A shelf on a gantry robot's carriage carries boxes and chain ends, about 40 kg. In mm: x from the carriage's middle, y from the girder's middle, plus to the rear.

- Rests on two steel arms, 80 wide, at x -240 and 380, y -348 to 502, and on posts before them. The right post, x 300 to 460, y -428 to -348, is hollow, 150 x 70 inside; cables go down in it.
- More cables go down at (-390, -370).
- The lift drive stands through the shelf: x -99 to 258, from the front to y 41. Well above the shelf its plugs reach to y 81. It comes out 85 to the rear, then up.
- Before the drive, the head of the carriage's plate stands through the shelf: x -130 to 280, y -329 to -289.
- Before that, the ram slides up and down: x -145 to 255, from the front to y -334.
- Junction box, 440 x 200, at (-235, 240): four M6, 370 x 140.
- Pump (-410, 470): two M6, 134 apart in x.
- Valve (-289, -70): two M6, 164 apart in y.
- Earth M8 (-330, 416).
- Chain post, 160 x 80, on top at (-235, -269).
- Chain bracket, 60 long in x: M8 at (476, -125) and (476, 15).
- Twelve a year.

The lift drive, the head of the carriage's plate and the ram decide the outline. They stand where the front of the shelf would be, so the plate is a U round a gap 450 mm wide. The moving ram passes the left leg with only 5 mm to spare, so that edge must be checked after welding. The gap runs back to y = 135, 94 mm behind the drive at the shelf's level. The drive goes back 85 mm, until its pinion is out of the carriage's plate, and then up, so it can be taken out without touching the shelf.

The whole is 1,010 x 975 mm. On the right it steps out from x = 460 to 510 behind the post, because the chain bracket reaches to 506.

Two slots of 140 x 50 mm pass the cables; the right one lies inside the hollow post. Their 15 mm corners take an edge guard.

The load is light and the arms lie under both legs of the U, so 8 mm S235 is enough. It also gives the M6 screws 8 mm of thread without nuts. The plate is laser-cut, and its holes are drilled and tapped after welding.

The part in CadQuery (millimetres):

```python
"""Deck. The shelf over the girder, open round the lift drive; y from the girder's middle."""

import math
import cadquery as cq

BRIDGE_Y = -2490
CARRIAGE_X = -2300
GIRDER_H = 550
GIRDER_Z = 3625
WIDE_POST = 160
DECK_TOP, DECK_T, DECK_FRONT, DECK_BACK, DECK_LEFT = 4230, 8, -2925, -1950, -500
DECK_GAP, DECK_GAP_BACK, DECK_RIGHT, DECK_STEP = (-150, 300), -2355, 510, -2730
DECK_SLOT = (140, 50)
DECK_SLOTS = [(-390, -2860), (380, -2878)]
CARRIAGE_BOX, CARRIAGE_PUMP, CARRIAGE_VALVE = (-235, -2250), (-410, -2020), (-289, -2560)
LINK = 140
BEND_HINGES = 5
LINK_SAG = 0.7
TONGUE_AT = 70
WIDE_BOLTS = 140
TROUGH_T = 2.5
TROUGH_L = 2000
TROUGH_BOLTS = (-500, 500)
CLEAT = (40, 200, 15)
FEED_TROUGH = 2
Y_TROUGH_FROM = -5230
Y_CHAIN_OFF = -55
BOX_BOLTS = (370, 140)
PUMP_BOLTS = [(-67, 0), (67, 0)]
BRAKE_VALVE = (60, 140, 85)
CARRIAGE_EARTH = (-94.5, 176)
GIRDER_TOP = GIRDER_Z + GIRDER_H / 2
Y_CHAIN_Y = BRIDGE_Y + Y_CHAIN_OFF
Y_FEED_X = Y_TROUGH_FROM + (FEED_TROUGH + 0.5) * TROUGH_L
LINK_TURN = 180 / BEND_HINGES
LOOP_H = LINK / math.tan(math.radians(LINK_TURN / 2))


def row(count, pitch, middle=0):
    return [middle + (k - (count - 1) / 2) * pitch for k in range(count)]


def corners(a, b, x=0, y=0):
    return [(u, v) for u in row(2, a, x) for v in row(2, b, y)]


def shifted(points, x, y):
    return [(u + x, v + y) for u, v in points]


def valve_bolts(size):
    return [(0, y) for y in row(2, size[1] + 24)]


def chain_end(start, lower, level, hanging=0, sagging=0, drop=0):
    """x of the moving end of an energy chain.
    Past the bend lie the level links and then the hanging ones, which end lower by drop; so many of these sag."""
    slopes = [math.radians(LINK_SAG * max(sagging - k, 0)) for k in range(hanging)]
    run, fall = (LINK * sum(part(slope) for slope in slopes) for part in (math.cos, math.sin))
    return start + (lower - level) * LINK - math.sqrt(run**2 + fall**2 - drop**2)


Y_FLOOR = GIRDER_TOP + CLEAT[2] + TROUGH_T
Y_CHAIN_END = chain_end(Y_FEED_X + TROUGH_BOLTS[1] + TONGUE_AT, 13, 10, 18, 11, Y_FLOOR + LOOP_H - DECK_TOP)


def over(points):
    return [(x, y - BRIDGE_Y) for x, y in points]


left, right = DECK_GAP
edge = right + WIDE_POST

slots = (
    cq.Workplane("XY")
    .pushPoints(over(DECK_SLOTS))
    .rect(*DECK_SLOT)
    .extrude(DECK_T)
    .edges("|Z")
    .fillet(15)
)

result = (
    cq.Workplane("XY")
    .polyline(over([(DECK_LEFT, DECK_FRONT), (left, DECK_FRONT), (left, DECK_GAP_BACK), (right, DECK_GAP_BACK), (right, DECK_FRONT), (edge, DECK_FRONT),
                    (edge, DECK_STEP), (DECK_RIGHT, DECK_STEP), (DECK_RIGHT, DECK_BACK), (DECK_LEFT, DECK_BACK)]))
    .close()
    .extrude(DECK_T)
    .edges("|Z")
    .fillet(5)
    .cut(slots)
    .faces(">Z")
    .workplane(origin=(0, 0, 0))
    .pushPoints(over([(Y_CHAIN_END - TONGUE_AT - CARRIAGE_X, y) for y in row(2, WIDE_BOLTS, Y_CHAIN_Y)]))
    .hole(8)
    .pushPoints(over(corners(*BOX_BOLTS, *CARRIAGE_BOX) + shifted(PUMP_BOLTS, *CARRIAGE_PUMP)))
    .hole(6)
    .pushPoints(over(shifted(valve_bolts(BRAKE_VALVE), *CARRIAGE_VALVE)))
    .hole(6)
    .pushPoints(over(shifted([CARRIAGE_EARTH], *CARRIAGE_BOX)))
    .hole(8)
)
```
